Two small ball bearings carry a robot's hand on a hollow spindle. A ring is needed to set their inner rings apart.

- Bearings: 15 x 24 x 5 mm; the inner ring is 17.9 mm across outside.
- Spindle: 15.01 mm journals under the bearings, slightly thinner between them.
- Housing: a land 13.9 mm long and 21.5 mm in bore separates the outer rings.
- The inner rings are pressed on against a shoulder. Allow 1 kN. None of it may pass through the balls.
- The spindle's retaining groove will be cut to suit the stack.
- The ring turns with the spindle and must not touch the housing.
- Greased, indoors; 120 a year.

The press force should run from one inner ring through the spacer into the other and on to the shoulder. If the housing's land were the longer of the two, the outer rings would seat first and the balls would take the force. So the spacer is 14.0 mm long, 0.1 mm more than the land.

The bore is 15.1 mm, so it slides over the 15.01 mm journal. The outside is 17.5 mm. That stays within the inner ring's 17.9 mm, so it can't rub on the outer ring or a seal, and leaves 2 mm to the housing all round.

At 1 kN the wall carries 1,000 / 61 mm² = 16 MPa, which aluminium bar takes easily. It is turned, bored and parted off, then faced to length, because length and square ends are what matter.

The part in CadQuery (millimetres):

```python
"""Wrist spacer."""

import cadquery as cq

BEARING_SMALL = (15, 24, 5)
SPACER_PLAY = 0.1
WRIST_BEARING_Z = (831, 850)
SPINDLE_SHOULDER_D = 17.5
SPINDLE_WAIST = (WRIST_BEARING_Z[0] + BEARING_SMALL[2], WRIST_BEARING_Z[1])  # between the bearings
WRIST_SPACER = (SPINDLE_SHOULDER_D, BEARING_SMALL[0] + SPACER_PLAY, SPINDLE_WAIST[1] - SPINDLE_WAIST[0])


def make_wrist_spacer():
    return tube(*WRIST_SPACER)


def tube(d, bore, length):
    return cq.Workplane("XY").circle(d / 2).circle(bore / 2).extrude(length)


result = make_wrist_spacer()
```
